Close the lower end of a steel spring case that hangs open side down under a robot.

- The case is a tube, 68.5 mm inside and 78 mm outside.
- Inside, a piston with a screw head under it comes down to 11 mm from the tube's end.
- A Ø20 rod draws out of the case's other end by up to 43 mm and back at every move. The air that it displaces must get in and out here.
- No force acts on the part except its own weight and an occasional knock.
- Keep grinding dust and spatter out. The shop may be anywhere between frost and summer heat.
- Needed: 20 a year.

With no load to carry, a disc pressed into the tube stays in place without screws or a threaded rim. It is turned from 6061 bar, 8 mm thick, which leaves 3 mm under the piston's screw head.

The disc is Ø68.58, so it is 0.08 mm over its bore. Aluminium shrinks more than the steel case, by about 0.015 mm over 20 degrees of cooling, and the press fit covers that several times. A 1 mm chamfer on the leading edge starts it straight.

The rod displaces 314 mm² x 43 mm = 13.5 cm³ a stroke. One hole in the middle lets that through. It faces down, so dust and spatter don't fall into it.

Floating dust would still get in through an open hole, though: each time the rod draws out, it would suck in up to 13.5 cm³ of shop air with the grinding dust in it. So the hole has an M5 thread right through, drilled 4.2 mm, for a sintered bronze breather filter that screws in from below. The filter's thread must be no longer than the disc's 8 mm, to stay clear of the piston's screw head.

The model, in CadQuery, shows the M5 thread as a plain Ø5 hole:

```python
"""Balancer plug."""

import cadquery as cq

PLUG_PRESS = 0.08  # for plugs, which nothing else holds

CASE_BORE = 68.5
BREATHER_THREAD = 5  # M5 right through, drilled 4.2, for a breather filter

result = (
    cq.Workplane("XY")
    .circle((CASE_BORE + PLUG_PRESS) / 2)
    .extrude(8)
    .faces("<Z")
    .chamfer(0.5)
    .faces(">Z")
    .chamfer(1)
    .faces(">Z")
    .workplane()
    .hole(BREATHER_THREAD)
)
```
